Between a robot's two metal side shells, a painted strip closes the gap under its black front panels. With x sideways, y back and z up from the floor, the seams with the shells lie at x ±118, with 0.3 mm of gap allowed on the strip's side. The outer skin follows |x/a|^3.1 + |y/b|^3.1 = 1, with a and b 216.9 and 246.2 mm at z 184, and 219.8 and 247.5 at z 214. A laser scanner looks out just below z 184. The panel opening's lower edge is at z 195 and turns up at its ends with a 72 mm radius; a round 5.4 mm lip along the shells' edges must run on across it. A floor plate, its top at z 190.8, has M4 threads at x ±45, y −226. Only light knocks reach the strip. Production is 100 a year.

The piece combines a curved skin, a round lip and an inward tab, which would need a mould with moving parts. At 100 a year I print it in PA12 powder, then fill and paint it.

The wall is 2.2 mm thick and follows the skin from z 184, so it stays out of the scanner's view. In the middle it is only 11 mm tall up to the opening's edge. The 5.4 mm lip is printed in one with it, which continues the shells' line without a separate trim, and it stiffens the thin strip.

A tab 150 mm wide and 3 mm thick runs back from the wall onto the floor plate. Two 4.5 mm holes at x ±45, y −226 take M4 screws from above; their clearance lets the fitter centre the strip between the shells. Its ends stop at x ±117.7.

CAD program (build123d, mm):

```python
"""Sill. The silver strip under the fronts."""

import math
from functools import cache
from build123d import *

Y = Vector(0, 1, 0)
Z = Vector(0, 0, 1)
SIDES = (1, -1)
CUT, KEEP = Mode.SUBTRACT, Mode.INTERSECT


def pair(x, y):
    return [(x, y), (-x, y)]


PLATE_T = 4.76
SHEET_T = 1.9
CLEAR = {3: 3.4, 4: 4.5, 5: 5.5, 6: 6.6, 8: 9}
SEAM = 0.3
EGG = [(30, 196, 237), (250, 223, 249), (480, 233, 253), (720, 214, 232), (920, 150, 164)]  # the back repeats the front
FULLNESS = 3.1
HEM_Z = 184
BROW_Z = 920
SHELL_T = SHEET_T
PRINT_T = 2.2
SHELL_SEAM_X = 118  # the strip's seams with the pressed side shells lie here
DOOR = [(161, 195), (190, 409), (191, 490), (183, 613), (149, 819)]  # the side of the opening for the black fronts
DOOR_R_LOW = 72
DOOR_R_HIGH = 58
TRIM_D, TRIM_BITE = 5.4, 1.4  # the round lip all round the opening and along the scanner's slot, and how far its middle lies behind the edge
FRONT_SEAMS = [409, 613]
FLOOR_Z = 186
FLOOR_TOP = FLOOR_Z + PLATE_T
SILL_HOLES = pair(45, -226)


def at(x, y, z, way=Z):
    """A place whose z axis points along way."""
    return Plane((x, y, z), z_dir=way).location


def level(points, z, way=Z):
    return [at(x, y, z, way) for x, y in points]


def block(xs, ys, zs, mode=Mode.ADD):
    add(Solid.make_box(abs(xs[1] - xs[0]), abs(ys[1] - ys[0]), abs(zs[1] - zs[0]), Plane((min(xs), min(ys), min(zs)))), mode=mode)


def span(size, middle=0):
    return middle - size / 2, middle + size / 2


def rounds(places, d, z0, z1, mode=Mode.ADD):
    """A cylinder from z0 to z1 along each place's z axis."""
    add([Solid.make_cylinder(d / 2, z1 - z0, Plane(p * Pos(0, 0, z0))) for p in places], mode=mode)


TURNS = [math.radians(90 + 7.5 * k) for k in range(48)]


def girth(z):
    """Half width and half depth at a height, on the smooth curve through the rows."""
    return [sum(row[i] * math.prod((z - other[0]) / (row[0] - other[0]) for other in EGG if other is not row) for row in EGG) for i in (1, 2)]


def oval(a, b, turn, n):
    c, s = math.cos(turn), math.sin(turn)
    return Vector(a * c, b * s) / (abs(c) ** n + abs(s) ** n) ** (1 / n)


def skin_normal(z, turn):
    point = lambda z, t: oval(*girth(z), t, FULLNESS) + Z * z
    return (point(z, turn + 0.001) - point(z, turn - 0.001)).cross(point(z + 1, turn) - point(z - 1, turn)).normalized()


def skin_point(z, turn, inset=0, square=True):
    """The point at that height which lies inset under the skin, measured square to it or level."""
    normal = skin_normal(z, turn)
    out = Vector(normal.X, normal.Y)
    return oval(*girth(z), turn, FULLNESS) + Z * z - out * (inset / out.length ** (2 if square else 1))


def skin_place(x, z, back=True, inset=0):
    """The place on the back or front at x and z, with its z axis pointing out."""
    low, high = 0, math.pi
    for _ in range(30):
        turn = (low + high) / 2
        low, high = (turn, high) if skin_point(z, turn, inset).X > x else (low, turn)
    turn = turn if back else -turn
    normal = skin_normal(z, turn)
    return Plane(skin_point(z, turn, inset), Z.cross(normal), normal).location


def loop(points):
    return Face(Wire(Edge.make_spline(points, periodic=True, parameters=list(range(len(points) + 1)))))


@cache
def egg(inset=0):
    with BuildPart() as p:
        loft([loop([skin_point(z, t, inset) for t in TURNS]) for z in range(10, 941, 93)])
    return p.part


def peel(t):
    """Leaves of the part what lies in the egg's skin."""
    add(egg(), mode=KEEP)
    add(egg(t), mode=CUT)


@cache
def door_outline(inset=0):
    with BuildSketch() as s:
        with BuildLine():
            for side in SIDES:
                Spline(*[(side * x, z) for x, z in DOOR])
            for x, z in DOOR[0], DOOR[-1]:
                Line((-x, z), (x, z))
        make_face()
        fillet(s.vertices().group_by(Axis.Y)[0], DOOR_R_LOW)
        fillet(s.vertices().group_by(Axis.Y)[-1], DOOR_R_HIGH)
        if inset:
            offset(amount=-inset)
    return s.sketch


@cache
def door(inset=0):
    with BuildPart() as p:
        extrude(Plane.XZ * door_outline(inset), 300, dir=-Y)
    return p.part


def edge_trim(places, t=0):
    """A round lip: pushed onto the cut edge of a cover t thick, or solid on a printed one. Places lie along it, with their z axes pointing out."""
    with BuildSketch() as section:
        Circle(TRIM_D / 2)
        if t:
            with Locations((0, -TRIM_BITE)):
                Rectangle(t, TRIM_D, align=(Align.CENTER, Align.MIN), mode=CUT)
    path = Edge.make_spline([place.position for place in places])
    with BuildPart() as p:
        for place in places:
            along, out = path.tangent_at(place.position), Plane(place).z_dir
            with BuildSketch(Plane(place.position, out - along * out.dot(along), along)):
                add(section.sketch)
        loft()
    return p.part


def round_door(count):
    """Places along the lip of the opening."""
    rim = door_outline(-TRIM_BITE).face().outer_wire()
    return [skin_place(p.X, p.Y, False, SHELL_T / 2) for p in (rim @ (k / count) for k in range(count))]


def door_lip(high):
    """The lip across the opening's top or bottom, from one side shell to the other."""
    places = [p for p in round_door(180) if abs(p.position.X) < SHELL_SEAM_X + 12 and (p.position.Z > FRONT_SEAMS[0]) == high]
    with BuildPart() as p:
        add(edge_trim(sorted(places, key=lambda p: p.position.X)))
        block(span(2 * (SHELL_SEAM_X - SEAM)), (-300, 0), (0, BROW_Z), KEEP)
    return p.part


with BuildPart() as p:
    block(span(2 * (SHELL_SEAM_X - SEAM)), (-300, 0), (HEM_Z, HEM_Z + 30))
    peel(PRINT_T)
    with BuildPart():
        block(span(150), (-300, SILL_HOLES[0][1] + 8), (FLOOR_TOP, FLOOR_TOP + 3))
        add(egg(1), mode=KEEP)
    add(door(), mode=CUT)
    add(door_lip(False))
    rounds(level(SILL_HOLES, FLOOR_TOP), CLEAR[4], -1, 5, CUT)

result = p.part
```
